The lamp cubes need a roof that glows and takes bricks on top. Classroom use, 3,000 a year; another 39,000 of the same shape are needed in opaque white.

Datum: middle of the cube, z = 0 on the walls' top edges. The cube is 31.8 square, and the roof's flat top must come to z 2.6. Bricks plug on four studs, 16 apart, 9.4 across and 4.5 high, with a 6.5 bore. Children pull them off with up to 20 N.

At the middle of each side the wall, which can bow inward, sends up a hook, 5.3 wide. It runs from 13.4 to 14.5 mm out from the middle and up to z 2.5. Its barb reaches out to 14.9, with its underside at z 1.15. The hooks must hold the roof while the joint to the walls sets.

It has to pass light and survive bricks being levered off, so I take frosted polycarbonate. It shrinks about as much as ABS, which suits the white ones, so one injection mould serves both.

The plate is 2.6 thick. The studs are 9.44 at the root and 9.36 near the tip, so the draft needed for moulding straddles the nominal 9.4. Their roots have a 0.2 radius and their tips 0.4, which helps a brick to start. The bores run 0.4 into the plate and leave a 2.2 floor.

Each side has a slot 5.5 wide, from 13.0 to 14.6 mm out. The 0.4 behind the hook lets it move inward, as the wall bows, by the 0.3 that its barb overlaps the ledge, and pass. Beyond the slot a ledge 1.1 high catches the barb. Above the ledge the plate is open to its edge, so the barb can spring out and the mould needs no slide.

The model, in OpenSCAD:

```openscad
// Frosted top plate. Top of a cube, cemented on its panels (the walls).

$fn = 96;
eps = 0.01;

DRAFT = 1.0;
STUD_DRAFT = 0.5;
ROOT_R = 0.5;  // in the inside corners of mouldings
PLAY = 0.1;  // on each face where two mouldings mesh
STUD_PITCH = 16.0;
STUD_D = 9.4;
STUD_BORE = 6.5;
STUD_H = 4.5;
CUBE_W = 31.8;
PLATE_H = 2.6;
WALL = 2.5;
ROOM = CUBE_W / 2 - WALL;  // from the middle to a panel's inner face
HOOK_W = 5.3;
HOOK_T = 1.1;
HOOK_BARB = 0.3;
LEDGE_H = 1.1;

CORNER_R = 0.3;
STUD_TOP_R = 0.4;
STUD_ROOT_R = 0.2;
BORE_FLOOR = PLATE_H - 0.4;
STUD_TOP = PLATE_H + STUD_H;

function about(size, middle = 0) = [middle - size / 2, middle + size / 2];

// Points of an arc round c, from angle a0 to a1.
function arc(c, r, a0, a1, n = 12) =
    [for (i = [0:n]) let (a = a0 + (a1 - a0) * i / n) c + r * [cos(a), sin(a)]];

// Radii of the drafted walls at a height.
function stud_r(z) = (STUD_D + 0.04) / 2 - (z - PLATE_H) * tan(STUD_DRAFT);
function bore_r(z) = STUD_BORE / 2 - (STUD_TOP - z) * tan(DRAFT);

// A box between pairs of coordinates.
module block(x, y, z) {
    translate([x[0], y[0], z[0]])
        cube([x[1] - x[0], y[1] - y[0], z[1] - z[0]]);
}

module at_studs() {
    for (i = [-1, 1], j = [-1, 1])
        translate([i * STUD_PITCH / 2, j * STUD_PITCH / 2, 0])
            children();
}

// A drafted stud, rounded at its top and root, sunk into the plate.
module stud() {
    root_z = PLATE_H + STUD_ROOT_R;
    root_x = stud_r(root_z) + STUD_ROOT_R / cos(STUD_DRAFT);
    top_z = STUD_TOP - STUD_TOP_R;
    top_x = stud_r(top_z) - STUD_TOP_R / cos(STUD_DRAFT);
    rotate_extrude()
        polygon(concat(
            [[0, PLATE_H / 2], [root_x, PLATE_H / 2]],
            arc([root_x, root_z], STUD_ROOT_R, 270, 180 + STUD_DRAFT),
            arc([top_x, top_z], STUD_TOP_R, STUD_DRAFT, 90),
            [[0, STUD_TOP]]
        ));
}

// The drafted bore of a stud, rounded round its floor.
module bore() {
    floor_z = BORE_FLOOR + ROOT_R;
    floor_x = bore_r(floor_z) - ROOT_R / cos(DRAFT);
    rotate_extrude()
        polygon(concat(
            [[0, BORE_FLOOR]],
            arc([floor_x, floor_z], ROOT_R, -90, -DRAFT),
            [[bore_r(STUD_TOP + eps), STUD_TOP + eps], [0, STUD_TOP + eps]]
        ));
}

notch = about(HOOK_W + 2 * PLAY);

difference() {
    union() {
        linear_extrude(PLATE_H)
            offset(r = CORNER_R)
                square(CUBE_W - 2 * CORNER_R, center = true);
        at_studs() stud();
    }
    at_studs() bore();
    for (a = [0:90:270])
        rotate([0, 0, a]) {
            block(notch, [ROOM - HOOK_BARB - PLAY, ROOM + HOOK_T + PLAY], [-eps, PLATE_H + eps]);
            block(notch, [ROOM, CUBE_W], [LEDGE_H, PLATE_H + eps]);
        }
}
```
